A small diaphragm pump hangs under the tank of a spraying drone. This bracket connects it to four rubber mounts that keep its vibration out of the tank.

All positions are from the bracket's centre, X across the craft and Y aft:
- Above: rubber mounts, 10 mm in diameter and 10 mm high, with M4 threads at (±31, ±39). The tank's floor is 12 mm above the bracket and parallel to it.
- Below: the pump's flat top, with M3 threads at (±15, 4) and (±15, 34). Its screws are put in before the bracket goes up.
- Pump with fittings: 0.39 kg, running at 3,000 rpm. A 5 g landing makes that 19 N.
- Drips of crop chemicals, daily washing.
- 200 a year.

Everything the bracket joins lies in two parallel planes, so a flat plate is enough. I cut it from 3 mm 6061-T6 sheet, without bends, and anodise it against the chemicals.

19 N over four mounts is a trifle. The thickness is there for stiffness, so that the rubber moves and not the plate.

The outline is 78 × 92 mm with 6 mm corners. That gives each 10 mm mount a full seat and leaves at least 4.7 mm of metal beyond the holes. The holes are 4.5 mm for the M4 screws, which come from below, and 3.4 mm for the pump's M3 screws, whose heads have room under the tank. A slot of 14 × 72 mm runs between the two rows of pump screws and takes out 8 g.

The model, in FreeCAD:

```python
"""Pump bracket."""

import FreeCAD as App
import Part
from FreeCAD import Vector

CLEAR = {3: 3.4, 4: 4.5, 5: 5.5}
CORNERS = [(1, -1), (1, 1), (-1, 1), (-1, -1)]
COVER_T = 3
PUMP_SHIFT = 13
DAMPERS = [(sx * 31, sy * 39) for sx, sy in CORNERS]
BRACKET_W, BRACKET_L, PUMP_FEET = 78, 92, [(sx * 15, 6 + sy * 15) for sx, sy in CORNERS]


def rounded_plate(w, l, r, t):
    box = Part.makeBox(w, l, t, Vector(-w / 2, -l / 2, 0))
    return box.makeFillet(r, [e for e in box.Edges if e.BoundBox.ZLength > t / 2])


def holes(d, points, z0, z1):
    return [Part.makeCylinder(d / 2, abs(z1 - z0), Vector(x, y, min(z0, z1))) for x, y in points]


part = rounded_plate(BRACKET_W, BRACKET_L, 6, COVER_T)
part = part.cut(rounded_plate(14, BRACKET_L - 20, 5, COVER_T))
part = part.cut(holes(CLEAR[4], DAMPERS, 0, COVER_T))
part = part.cut(holes(CLEAR[3], [(x, y + PUMP_SHIFT) for x, y in PUMP_FEET], 0, COVER_T))

result = part
Part.show(result)
```
